This is the cylinder body of an air drive whose piston slides 80 mm. It also carries the whole unit on the customer's frame. 600 are needed a year.

- Piston: 32 mm bore, up to 8 bar, with a magnet that switches outside must sense.
- Neighbours: a port plate and a front cap, their flat faces 129 mm apart. Each has a 37 mm recess, free for 6 mm of depth, with an O-ring at its mouth.
- Each neighbour is held by four M6 screws on a 54 mm square.
- Seen from the axis (x across, y up), a 5 mm dowel stands at (20.5, 32) and a sealed 4 mm air passage at (-20, 14.5). Air must pass from end to end there.
- Customer's side: slot 8 hammer nuts, 16 x 7.7 mm, on three faces. The top takes two position switches for slots with a 5.2 mm mouth.
- Outline within an 80 mm square.
- End blows reach 2 kN.

Slots, switch grooves and a long air passage all run the full length, so I extrude them in 6063-T6 instead of milling them into each piece. Aluminium also lets the magnet's field through.

The section is 75 mm square with 11 mm chamfers. Three faces have T-slots with an 8 mm mouth, 16.5 mm wide inside and 12 mm deep, for the hammer nuts. A 26 x 10 mm channel on top holds two switch slots 9 mm apart. Their floors leave 5 mm of wall over the bore. Hollows in the lower corners and sides keep the walls even.

After sawing, each end gets a 5 mm long nose of 36.96 mm, which centres it in the 37 mm recess. The M6 holes are extruded at tap size and threaded 16 mm deep.

The air duct and the dowel hole each have a mirrored twin, so the barrel fits either end first. The second duct stays idle.

CAD program (build123d, mm):

```python
"""Barrel."""

from build123d import *

BORE = 32
PILOT_PLAY = 0.04
DUCT = (-20, 14.5)
DUCT_D = 4
BARREL_W = 75
BARREL_CHAMFER = 11
BARREL_L = 129
SEAM = 0.3
SLOT_MOUTH, SLOT_LIP, SLOT_W, SLOT_DEPTH = 8, 4, 16.5, 12  # slot 8 of the 30 mm profile series, for its 16 x 7.7 hammer nuts
CHANNEL_W, CHANNEL_DEPTH = 26, 10
SWITCH_Y, SWITCH_MOUTH, SWITCH_LIP, SWITCH_SLOT_W, SWITCH_SLOT_DEPTH = 4.5, 5.2, 1.8, 6.5, 6.5  # type 8 switch slots
TIE_PITCH, TIE_THREAD = 54, 16  # the corner screws of cap and port plate
BARREL_DOWEL, BARREL_DOWEL_HOLE_D = (20.5, 32), 5.6  # port plate and cap go on only with their ducts in line
NOSE_L = 5
BEARING_D = 37
HALF = BARREL_W / 2
LEDGE = HALF - CHANNEL_DEPTH
TIES = [(x * TIE_PITCH / 2, y * TIE_PITCH / 2) for x, y in ((1, 1), (-1, 1), (-1, -1), (1, -1))]
TAP_DRILL = {3: 2.5, 5: 4.2, 6: 5}
HANGING = (Align.CENTER, Align.CENTER, Align.MAX)


def half_section(outside, inside=None, rounded=()):
    """The half section between two profiles, both with z rising; rounded: (diameter, z, radius) of filleted corners."""
    inside = inside or [(0, outside[0][1]), (0, outside[-1][1])]
    with BuildSketch(Plane.XZ) as half:
        Polygon(*[(d / 2, z) for d, z in [*outside, *inside[::-1]]], align=None)
        for d, z, radius in rounded:
            fillet(half.vertices().sort_by_distance((d / 2, z))[0], radius)
    return half.sketch


def drill(places, d, depth):
    with Locations(*places):
        Cylinder(d / 2, depth, align=HANGING, mode=Mode.SUBTRACT)


def on_top(points, z):
    return [Pos(x, y, z) for x, y in points]


def from_below(points, z):
    return [Pos(x, y, z) * Rot(180, 0, 0) for x, y in points]


def octagon():
    with BuildSketch() as outline:
        Rectangle(BARREL_W, BARREL_W)
        chamfer(outline.vertices(), BARREL_CHAMFER)
    return outline.sketch


def octagon_block(length):
    with BuildPart() as block:
        extrude(octagon(), amount=length)
        chamfer(block.edges().filter_by(Plane.XY), SEAM)
    return block.part


def slot(face, mouth, lip, width, depth, radius):
    """An undercut slot in a face at y = face."""
    with BuildSketch() as cut:
        with Locations((0, face - lip)):
            RectangleRounded(width, depth - lip, radius, align=(Align.CENTER, Align.MAX))
        with Locations((0, face - lip)):
            Rectangle(mouth, 2 * lip + 1)
    return cut.sketch


def barrel_section(bore=BORE):
    near, far, boss = SLOT_W / 2 + 3.5, HALF - 4, TIE_PITCH / 2 - 7
    with BuildSketch() as lower:  # hollows keep the extrusion's walls even
        Polygon((near, -near), (near, -far), (boss, -far), (boss, -boss - 3), (boss + 3, -boss), (far, -boss), (far, -near), align=None)
        Circle(BORE / 2 + 6, mode=Mode.SUBTRACT)
        fillet(lower.vertices(), 1.5)
        with Locations(((far + 25) / 2, (near + boss) / 2)):
            RectangleRounded(far - 25, boss - near, 1.5)
        mirror(about=Plane.YZ)
    with BuildSketch() as profile:
        add(octagon())
        with Locations((0, HALF)):
            RectangleRounded(CHANNEL_W, 2 * CHANNEL_DEPTH, 0.5, mode=Mode.SUBTRACT)
        with Locations((SWITCH_Y, 0), (-SWITCH_Y, 0)):
            add(slot(LEDGE, SWITCH_MOUTH, SWITCH_LIP, SWITCH_SLOT_W, SWITCH_SLOT_DEPTH, 0.5), mode=Mode.SUBTRACT)
        for angle in (90, 180, 270):
            add(slot(HALF, SLOT_MOUTH, SLOT_LIP, SLOT_W, SLOT_DEPTH, 0.5), rotation=angle, mode=Mode.SUBTRACT)
        add(lower.sketch, mode=Mode.SUBTRACT)
        Circle(bore / 2, mode=Mode.SUBTRACT)
        with Locations(*TIES):
            Circle(TAP_DRILL[6] / 2, mode=Mode.SUBTRACT)
        for (x, y), d in ((DUCT, DUCT_D), (BARREL_DOWEL, BARREL_DOWEL_HOLE_D)):
            with Locations((x, y), (-x, y)):
                Circle(d / 2, mode=Mode.SUBTRACT)
    return profile.sketch


NOSE_D, NOSE_CHAMFER = BEARING_D - PILOT_PLAY, 0.6

with BuildPart() as barrel:
    extrude(barrel_section(), amount=BARREL_L)
    add(octagon_block(BARREL_L), mode=Mode.INTERSECT)
    nose = half_section([(NOSE_D, 0), (NOSE_D, NOSE_L - NOSE_CHAMFER), (NOSE_D - 2 * NOSE_CHAMFER, NOSE_L)], [(BORE, 0), (BORE, NOSE_L - NOSE_CHAMFER), (BORE + 2 * NOSE_CHAMFER, NOSE_L)])
    revolve(Pos(Z=BARREL_L) * nose, Axis.Z)
    revolve(nose.mirror(Plane.XY), Axis.Z)
    drill(on_top(TIES, BARREL_L) + from_below(TIES, 0), 6, TIE_THREAD)

result = barrel.part
```
